- Fixed foot of a floor-standing robot arm. Datum: its vertical axis, floor z = 0, x to the rear.
- Reducer: face at z 134, Ø176 spigot, nine M12 on Ø142 in threes round 30°, 150° and 270°, 24° apart; Ø8 pin at 210°. It takes grease at x 0, y 72.
- Cable tube: Ø60 on the axis, its flange against z 116.
- Turning skirt: Ø324, down to z 136. A fixed Ø354 wiper at z 146 seals it.
- Stop pin in a Ø44 x 66 bush: x 200, top at z 146.
- Setting pin: Ø12 from above at x 268.5, y -58, z 158.
- Connector plate: 304 x 136, centred at x 334, z 82.
- Turning parts sweep above z 168 within radius 210, and above z 196 beyond.
- M16 anchors on a 650 x 650 plinth.
- Tilting and twisting 2900 N m each; 15 kN on the stop, 59 kN in a crash.
- IP65; 300 a year.

Weight in a fixed foot loads no drive, so I use ductile iron, sand cast and milled. A cone from Ø428 to Ø366 with walls of about 7 mm carries the tilting down to a 580 x 564 foot.

Eight Ø18 holes lie in pairs at the corners. Across the foot the pairs average 420 mm apart, so 2900 N m pulls each of four anchors with 2900/0.42/4 = 1.7 kN. The underside is relieved in a cross, and the base stands on its four corners.

The roof is 12 mm thick and rises to a boss under the reducer. Around that boss a well of radius 164.5, with its floor at z 130, leaves the skirt 2.5 mm at the side and 6 below, or 2 over the rib of the grease gallery. The stop's bush sits in a deep boss of its own, tied into the neck.

The neck leads to a rear box for the connectors. A bulkhead with a Ø50 hole parts the two rooms, so the cables can be sealed there. A ribbed gallery brings grease from a side plug to the reducer.

The model, in CadQuery:

```python
"""Base."""

from math import cos, radians, sin, tan
import cadquery as cq

FLIP = cq.Location((0, 0, 0), (1, 0, 0), 180)  # turns z to -z
PITCH = {5: 0.8}
POINT = tan(radians(20))  # height of a 140 degree drill point per mm of radius
RUNOUT = 3  # pitches that a blind hole is drilled past its thread
CORD, GROOVE_W, GROOVE_H = 2, 2.7, 1.5  # O-rings and their face grooves


def polar(r, angle):
    return r * cos(radians(angle)), r * sin(radians(angle))


def spaced(count, start=0):
    return [start + 360 * k / count for k in range(count)]


def spots(face, points):
    return [face * cq.Location((x, y, 0)) for x, y in points]


def ring(face, r, angles):
    return spots(face, [polar(r, a) for a in angles])


def corners(x, y):
    return [(x, y), (-x, y), (-x, -y), (x, -y)]


def up(z):
    return cq.Location((0, 0, z))


def down(z):
    return up(z) * FLIP


def spin(points, corner=0, radius=0):
    """Revolves a section (r, z) about z; radius rounds the corner that is named by number."""
    section = cq.Sketch().polygon([*points, points[0]])
    if radius:
        section = section.vertices(cq.NearestToPointSelector((*points[corner], 0))).fillet(radius)
    return cq.Workplane("XZ").placeSketch(section).revolve(360, (0, 0, 0), (0, 1, 0))


def pad(w, h, at, height, r=0, taper=0, edge=0):
    """Extrudes an oblong upward; r rounds its corners, edge rounds the far rim."""
    face = cq.Sketch().rect(w, h)
    if r:
        face = face.vertices().fillet(r)
    solid = cq.Workplane("XY", origin=at).placeSketch(face).extrude(height, taper=taper)
    return solid.faces(">Z").edges().fillet(edge) if edge else solid


def bore(at, d, depth, lead=0.0):
    """A round recess under a face, with a lead-in chamfer."""
    mouth = [(d / 2, -lead), (d / 2 + lead, 0), (d / 2 + lead, 0.01)] if lead else [(d / 2, 0.01)]
    return spin([(0, -depth), (d / 2, -depth), *mouth, (0, 0.01)]).val().moved(at)


def face_groove(at, d):
    """For an O-ring of bore d."""
    r = (d + CORD - GROOVE_W) / 2
    return spin([(r, 0), (r, -GROOVE_H), (r + GROOVE_W, -GROOVE_H), (r + GROOVE_W, 0)]).val().moved(at)


def drill(places, d, depth, pitch=0, blind=False):
    """Like holes in one face. Each place lies at a mouth, with z out of the metal."""
    core = (d - pitch) / 2
    drilled = depth + RUNOUT * pitch * blind
    pilot = [(core, -drilled), (core, -depth)] if blind and pitch else []
    tool = spin([(0, -drilled - core * POINT * blind), *pilot, (d / 2, -depth), (d / 2, 0.01), (0, 0.01)]).val()
    return cq.Compound.makeCompound([tool.moved(place) for place in places])


def tapped(places, m, depth):
    return drill(places, m, depth, PITCH[m], blind=True)


J1_CARRIER = 176
POSTS = spaced(3, 30)  # the carrier's three posts, where the screw groups stand
J1_OUTPUT = (71, [p + 60 + k * 24 for p in POSTS for k in (-1, 0, 1)])  # radius, angles
J1_GREASE_R = 72
GREASE_WAY_D = 8
FOOT_FRONT, FOOT_REAR, FOOT_HALF, FOOT_R = -264, 316, 282, 104
FOOT_T, FOOT_PAD_Z, FOOT_PAD, RELIEF_Z, RELIEF_HALF = 21, 25, 102, 7, 100
FOOT_X, FOOT_L = (FOOT_FRONT + FOOT_REAR) / 2, FOOT_REAR - FOOT_FRONT
ANCHOR_X, ANCHOR_Y, ANCHOR_STEP = 259, 187, 46
DRUM_R, DRUM_TOP_R, DRUM_Z, BASE_WALL = 214, 183, 146, 7
WELL_R, WELL_Z, WELL_T, J1_SEAT_Z, J1_BOSS_R, J1_BOSS_Z, J1_UNDER_Z = 164.5, 130, 12, 134, 100, 138, 116
NECK_HALF, NECK_Z = 108, 138
BOX_X0, BOX_X1, BOX_HALF, BOX_Z = 236, 334, 162, 158
BOX_WALL, PANEL_WALL = 10, 15
BULKHEAD_X = 212
BULKHEAD_T = 8
GLAND_Y = 66
GLAND_Z = 66
BOX_PAD, BOX_PAD_STEP = (280, -112, 46, 40, 36), 12  # x, y, length, width, height; the far pad is lower
HATCH_R = 178
HATCH_SEAT_R = 200
HATCH_Z = 10
HATCH_TOP = 25
WINDOW_W = 260
WINDOW_H = 96
WINDOW_Z = 82
WIPER_SCREW_R = 170.5
TUBE_D = 60
TUBE_BORE = 50
TUBE_SEAL, SEAT_SEAL, GREASE_SEAL = 66, 100, 12  # O-rings that keep the J1 grease from the tube's fit and the reducer's screws
STOP_X = 200
STOP_BUSH = 44
STOP_Z0 = 80
STOP_BOSS = 62
FIN_ANGLE, GAUGE_X, GAUGE_D, J1_BLOCK_T = -8, 274, 12, 40  # the J1 setting pin drops through a block on the turret's fin into the box's roof
DRAIN_Y, DRAIN_Z, GALLERY_Z, GALLERY_RIB = -191, 135, 125, 20  # the gallery, on the far side, leads fresh grease under the reducer
PANEL = cq.Location(cq.Plane((BOX_X1, 0, WINDOW_Z), (0, 1, 0), (1, 0, 0)))  # rear face of the box: x along y, y up
PANEL_SCREWS = [(x, y) for x in (-141, -47, 47, 141) for y in (-58, 58)] + [(-141, 0), (141, 0)]
HATCH_SCREWS = [polar(189, a) for a in spaced(8, 22.5)]
BASE_EARTH = cq.Location((*polar(72, -30), J1_UNDER_Z)) * FLIP  # on a milled face that is left bare
ANCHORS = spots(cq.Location((FOOT_X, 0, FOOT_PAD_Z)), corners(ANCHOR_X, ANCHOR_Y) + corners(ANCHOR_X - ANCHOR_STEP, ANCHOR_Y + ANCHOR_STEP))
BASE_DRAIN = cq.Location((0, DRAIN_Y, DRAIN_Z)) * cq.Location((0, 0, 0), (1, 0, 0), 90)
BASE_INLET = cq.Location((0, -DRAIN_Y, GALLERY_Z)) * cq.Location((0, 0, 0), (1, 0, 0), -90)
BASE_GREASE_WAY = cq.Location((0, J1_GREASE_R, J1_SEAT_Z))
BASE_GAUGE = cq.Location((0, 0, 0), (0, 0, 1), FIN_ANGLE) * cq.Location((GAUGE_X, -J1_BLOCK_T / 2, BOX_Z))
STOP_SOCKET = cq.Location((STOP_X, 0, DRUM_Z))


def foot_cross(x, half_x, half_y, z, height):
    """The strips that part the four corners of the foot; they widen by 4 degrees from z on."""
    def strip(plane, half):
        wide = half + abs(height) * tan(radians(4))
        return (
            cq.Workplane(plane, origin=(x, 0, 0))
            .polyline([(-half, z), (half, z), (wide, z + height), (-wide, z + height)])
            .close()
            .extrude(1.5 * FOOT_HALF, both=True)
        )

    return strip("XZ", half_x).union(strip("YZ", half_y))


def base_body():
    drum = spin([(0, RELIEF_Z + 1), (DRUM_R + 12, RELIEF_Z + 1), (DRUM_R + 12, FOOT_T - 0.5), (DRUM_R, FOOT_T), (DRUM_TOP_R, DRUM_Z),
                 (WELL_R + 0.7, DRUM_Z), (WELL_R, WELL_Z), (J1_BOSS_R + 1, WELL_Z), (J1_BOSS_R, J1_BOSS_Z), (0, J1_BOSS_Z)], 3, 8)
    stop = cq.Workplane("XY", origin=(STOP_X, 0, NECK_Z - 6)).circle(STOP_BOSS / 2).extrude(DRUM_Z - NECK_Z + 6, taper=3)
    box = pad(BOX_X1 - BOX_X0 + 10, 2 * BOX_HALF, ((BOX_X0 + BOX_X1 + 10) / 2, 0, RELIEF_Z + 1), BOX_Z - RELIEF_Z - 1, r=9, taper=1.2, edge=5)
    box = box.cut(cq.Workplane("XY").box(40, 3 * BOX_HALF, 3 * BOX_Z).translate((BOX_X1 + 20, 0, 0)))
    body = (
        pad(FOOT_L, 2 * FOOT_HALF, (FOOT_X, 0, 0), FOOT_PAD_Z, r=FOOT_R, taper=2)
        .cut(foot_cross(FOOT_X, FOOT_L / 2 - FOOT_PAD, FOOT_HALF - FOOT_PAD - 10, FOOT_T, 10))
        .union(drum)
        .union(pad(80, 2 * NECK_HALF, (208, 0, FOOT_T - 1), NECK_Z - FOOT_T + 1, taper=1.5, edge=14))
        .union(stop)
        .union(box)
    )
    x, y, length, width, height = BOX_PAD
    for side in (1, -1):
        body = body.union(pad(length, width, (x, side * y, BOX_Z - 1), height - BOX_PAD_STEP * (side < 0), r=7, taper=3, edge=3))
    for side in (1, -1):
        body = body.union(pad(26, 24, (0, side * (DRAIN_Y + 11.5), 100), DRUM_Z - 100, r=3, taper=2))  # bosses of the drain and the grease inlet
    return (
        body
        .union(pad(GALLERY_RIB + 2, WELL_R - J1_BOSS_R + 12, (0, (WELL_R + J1_BOSS_R) / 2, WELL_Z - 1), J1_SEAT_Z - WELL_Z + 1, taper=10))
        .union(pad(36, 46, (-188, 0, 45), DRUM_Z - 45, r=5, taper=1.5))  # rib at the front
    )


def base_room():
    roof, x0, x1 = WELL_Z - WELL_T, BOX_X0 + BOX_WALL, BOX_X1 - PANEL_WALL
    drum = spin([(0, -5), (HATCH_SEAT_R + 1, -5), (HATCH_SEAT_R + 1, HATCH_Z), (HATCH_R, HATCH_Z), (HATCH_R, HATCH_TOP), (DRUM_R - BASE_WALL - 1, HATCH_TOP),
                 (DRUM_TOP_R - 0.5, roof), (J1_BOSS_R + 4, roof), (J1_BOSS_R, J1_UNDER_Z + 1), (J1_BOSS_R, J1_UNDER_Z), (0, J1_UNDER_Z)], 6, 8)
    window = (
        cq.Workplane("YZ", origin=(BOX_X1 - PANEL_WALL - 3, 0, WINDOW_Z))
        .placeSketch(cq.Sketch().rect(WINDOW_W, WINDOW_H).vertices().fillet(10))
        .extrude(PANEL_WALL + 7)
    )
    middle = (NECK_Z + RELIEF_Z) / 2 + 2
    bulkhead = (
        cq.Workplane("YZ", origin=(BULKHEAD_X, 0, 0))
        .center(0, middle)
        .rect(2 * NECK_HALF, NECK_Z - RELIEF_Z)
        .moveTo(GLAND_Y, GLAND_Z - middle)
        .circle(TUBE_BORE / 2)
        .extrude(BULKHEAD_T)
    )
    stop_h = NECK_Z - STOP_Z0 + BASE_WALL
    stop = cq.Workplane("XY", origin=(STOP_X, 0, NECK_Z - stop_h)).circle(STOP_BOSS / 2).extrude(stop_h).faces("<Z").edges().fillet(8)
    gauge = cq.Workplane("XY", origin=(0, 0, -17)).circle(GAUGE_D / 2 + 7).extrude(17).faces("<Z").edges().fillet(4)
    return (
        drum
        .union(pad(100, 2 * (NECK_HALF - BASE_WALL - 1), (200, 0, HATCH_TOP), roof - HATCH_TOP, taper=1.5, edge=8))
        .union(pad(64, 2 * (NECK_HALF - BASE_WALL - 3), (222, 0, 100), NECK_Z - BASE_WALL - 100, taper=1.5, edge=8))
        .union(pad(x1 - x0, 2 * (BOX_HALF - BOX_WALL), ((x0 + x1) / 2, 0, RELIEF_Z + 9), BOX_Z - BASE_WALL - RELIEF_Z - 9, r=5, edge=4))
        .union(foot_cross(0, RELIEF_HALF, RELIEF_HALF, RELIEF_Z, -10))
        .union(window)
        .cut(bulkhead)
        .cut(stop)
        .cut(gauge.val().moved(BASE_GAUGE))
        .cut(pad(GALLERY_RIB, 100, (0, J1_BOSS_R + 45, J1_UNDER_Z), 10))
    )


base = base_body().cut(base_room())
for tool in (
    bore(up(J1_BOSS_Z), J1_CARRIER, J1_BOSS_Z - J1_SEAT_Z, 0.5),
    bore(down(J1_UNDER_Z), TUBE_D, 30, 0.5),
    face_groove(up(J1_SEAT_Z), SEAT_SEAL),
    face_groove(down(J1_UNDER_Z), TUBE_SEAL),
    face_groove(BASE_GREASE_WAY, GREASE_SEAL),
    bore(STOP_SOCKET, STOP_BUSH, DRUM_Z - STOP_Z0),
    drill(ANCHORS, 18, FOOT_PAD_Z),  # for M16
    drill(ring(up(WELL_Z), 130, spaced(4, 45)), 8, WELL_T, 1),  # hold the casting on the mill and are plugged after
    drill(ring(down(J1_UNDER_Z), *J1_OUTPUT), 13.5, J1_SEAT_Z - J1_UNDER_Z),
    tapped(ring(down(J1_UNDER_Z), 42, spaced(4)), 5, 10),
    tapped(ring(up(DRUM_Z), WIPER_SCREW_R, spaced(16, 11.25)), 5, 10),
    tapped(spots(down(HATCH_Z), HATCH_SCREWS), 5, 8.5),
    tapped(spots(PANEL, PANEL_SCREWS), 5, 8.5),
    tapped([BASE_EARTH], 5, 9),
    drill([BASE_DRAIN], 8, 27, 1),  # for a taper plug DIN 906
    drill([BASE_INLET], 10, 10, 1, blind=True),
    drill([BASE_INLET], 9, -DRAIN_Y - J1_GREASE_R, blind=True),
    drill([BASE_GREASE_WAY], GREASE_WAY_D, J1_SEAT_Z - GALLERY_Z, blind=True),
    drill(ring(up(J1_SEAT_Z), 71, [-150]), 8, 24 / 2 + 1, blind=True),  # ISO 2338 dowel, stands half in either piece
    drill([BASE_GAUGE], GAUGE_D, 10, blind=True),
):
    base = base.cut(tool)

result = base
```
